This cover closes the back of a door-mounted controller. 2,000 a year. Origin at the controller's centre; depths run inward from the door's face.

- It meets a collar, 222 x 160 outside, at depth 6, and must pass a 223 x 161 door cut-out.
- The circuit board's back is at 3.1. Screws ST2.9 at (±101, ±70) clamp board and cover to the front.
- Parts up to 25 tall stand within 174 x 94 in the middle and need air.
- Plugs enter from behind, 15 across. Centres and lengths: (-55, 63) and (-5, 63), 30.5; (70, -63), 10.2; (30, -63), 35.6; (-20, -63), 20.3; (-70, -63), 25.4.
- Four steel clamps, 27 x 13 x 4, sit at depth 14, held by ST3.5 x 13 screws at (±102, ±40) that pull with 110 N. They must not turn.
- Mains voltage inside; flame-retardant.

The plugs and clamps want a low surface and the tall parts a deep one, so the cover has two levels. A shelf at depth 14 carries openings and clamps. A 184 x 104 hump in the middle goes back to 32 and leaves about 27 mm behind the board. PC-ABS V0, injection moulded with 2 mm walls and 2 degrees of draft, gives this shape in one piece.

The rim is 221.8 x 159.8, just inside the collar's outline, so it follows the collar through the door. Twenty-two slots, 2.5 x 30, vent the hump.

Each plug opening is 3.5 mm longer than its plug and 16 mm across. Four 7 mm bosses reach the board's back and clamp it as the cover is screwed on. Four more take the clamp screws in 9.5 mm of depth, enough for the 9 mm that passes the clamp. Two ribs, 3 mm high, flank each clamp with 0.15 mm of play and stop it turning.

The part in CadQuery (millimetres):

```python
"""Rear cover. A shelf with an opening for each socket, round a vented room for the tall parts

Seen from the front of the door, x runs to the right and y up. z = 0 is the door's face and z points out of it, so depths are negative.
"""

import cadquery as cq

DRAFT, ROOT, BLEND_R = 0.5, 0.5, 0.8  # the lean of the screw holes, the radius at the foot of bosses, and that inside walls
PLAY = 0.3  # a running fit in a moulding
CLEAR_M3 = 3.4
COLLAR = (222, 160)
COLLAR_R = 4
COLLAR_BACK = -6
CASE_WALL = 2
BOARD_THICK = 1.6
BOARD_FRONT = -1.5
BOARD_BACK = BOARD_FRONT - BOARD_THICK
CASE_SCREWS = (101, 70)
CASE_BOSS = 7
SHELF_Z, CASE_BACK, CASE_HUMP, HUMP_R = -14, -32, (184, 104), 6
CASE_VENT, CASE_VENTS, CASE_VENT_Y = (2.5, 30), (11, 10), 25
CASE_RIM = (COLLAR[0] - 0.2, COLLAR[1] - 0.2)
SOCKET_Y, SOCKET_DEEP, SOCKET_ENDS, MAINS_PITCH, SIGNAL_PITCH = 63, 16, 3.5, 7.62, 5.08  # plug-in terminals: 400 V above, 12 V below
SOCKETS = {
    "J1": (-55, SOCKET_Y, MAINS_PITCH, ["ML1F", "ML2F", "ML3F", "MN"]),
    "J2": (-5, SOCKET_Y, MAINS_PITCH, ["GL1F", "GL2F", "GL3F", "GN"]),
    "J3": (70, -SOCKET_Y, SIGNAL_PITCH, ["BAT_F", "GND"]),
    "J4": (30, -SOCKET_Y, SIGNAL_PITCH, ["COILS", "K1", "K2", "K3", "M_SHUT", "G_SHUT", "GND"]),
    "J5": (-20, -SOCKET_Y, SIGNAL_PITCH, ["CT1", "CT2", "CT3", "CT_COM"]),
    "J6": (-70, -SOCKET_Y, SIGNAL_PITCH, ["RS485_A", "RS485_B", "GND", "HORN_FEED", "HORN"]),
}
CLAMP_AT = (102, 40)
CLAMP_GUIDE = (12, 1.5)
CLAMP_GUIDE_HEIGHT = 3
CLAMP_SIZE = (27, 13)
CLAMP_PILOT = 2.8
CLAMP_BOSS_Z = -4.5


def corners(x, y):
    return [(i * x, j * y) for j in (1, -1) for i in (-1, 1)]


def spaced(count, pitch):
    return [(i - (count - 1) / 2) * pitch for i in range(count)]


def grown(size, by):
    return size[0] + 2 * by, size[1] + 2 * by


def rectangle(width, height, radius):
    return cq.Sketch().rect(width, height).vertices().fillet(radius)


def disc(diameter):
    return cq.Sketch().circle(diameter / 2)


def prism(sketch, start, end, at=((0, 0),), draft=0, blend=0):
    """Extrudes a sketch from one level to another at each place, narrowing by the draft as it goes; blend rounds its far end."""
    solid = cq.Workplane("XY").placeSketch(sketch).extrude(abs(end - start), taper=draft)
    if blend:
        solid = solid.faces(">Z").edges().fillet(blend)
    if end < start:
        solid = solid.mirror("XY")
    shape = solid.val()
    return (
        cq.Workplane("XY", origin=(0, 0, start))
        .pushPoints(list(at))
        .eachpoint(lambda place: shape.moved(place), useLocalCoordinates=True)
    )


shelf = SHELF_Z + CASE_WALL

cover = prism(rectangle(*CASE_RIM, COLLAR_R), COLLAR_BACK, SHELF_Z, draft=2)
cover = cover.union(prism(rectangle(*CASE_HUMP, HUMP_R), SHELF_Z, CASE_BACK, draft=2, blend=CASE_WALL))
hump_x, hump_y = CASE_HUMP[0] / 2 + 1, CASE_HUMP[1] / 2 + 1
cover = cover.edges(
    cq.selectors.BoxSelector((-hump_x, -hump_y, SHELF_Z - 0.01), (hump_x, hump_y, SHELF_Z + 0.01))
).fillet(CASE_WALL / 2)

cover = cover.cut(
    prism(rectangle(*grown(CASE_RIM, -CASE_WALL), COLLAR_R - CASE_WALL), COLLAR_BACK, shelf, draft=2, blend=BLEND_R)
)
cover = cover.cut(
    prism(rectangle(*grown(CASE_HUMP, -CASE_WALL), HUMP_R - CASE_WALL), shelf, CASE_BACK + CASE_WALL, draft=2, blend=BLEND_R)
)
for x, y, pitch, nets in SOCKETS.values():
    cover = cover.cut(prism(rectangle(len(nets) * pitch + SOCKET_ENDS, SOCKET_DEEP, 1), SHELF_Z, shelf, [(x, y)]))
vents = [(x, side * CASE_VENT_Y) for x in spaced(*CASE_VENTS) for side in (1, -1)]
cover = cover.cut(prism(rectangle(*CASE_VENT, 1), CASE_BACK, CASE_BACK + CASE_WALL, vents))

# Bosses for the case screws and the clamps, with a fillet round each foot
cover = cover.union(prism(disc(CASE_BOSS), shelf, BOARD_BACK, corners(*CASE_SCREWS), 1))
cover = cover.union(prism(disc(CASE_BOSS), shelf, CLAMP_BOSS_Z, corners(*CLAMP_AT), 1))
cover = (
    cover.edges()
    .filter(lambda e: abs(e.Center().z - shelf) < 0.01 and abs(abs(e.Center().x) - CASE_SCREWS[0]) < 2)
    .fillet(ROOT)
)
cover = cover.cut(prism(disc(CLEAR_M3), SHELF_Z, BOARD_BACK, corners(*CASE_SCREWS), DRAFT))
cover = cover.cut(prism(disc(CLAMP_PILOT), SHELF_Z, CLAMP_BOSS_Z, corners(*CLAMP_AT), DRAFT))

# Two ribs keep each clamp from turning
guides = [(x, y + side * (CLAMP_SIZE[1] + CLAMP_GUIDE[1] + PLAY) / 2) for x, y in corners(*CLAMP_AT) for side in (1, -1)]
cover = cover.union(prism(rectangle(*CLAMP_GUIDE, ROOT), SHELF_Z, SHELF_Z - CLAMP_GUIDE_HEIGHT, guides, 1))

result = cover
```
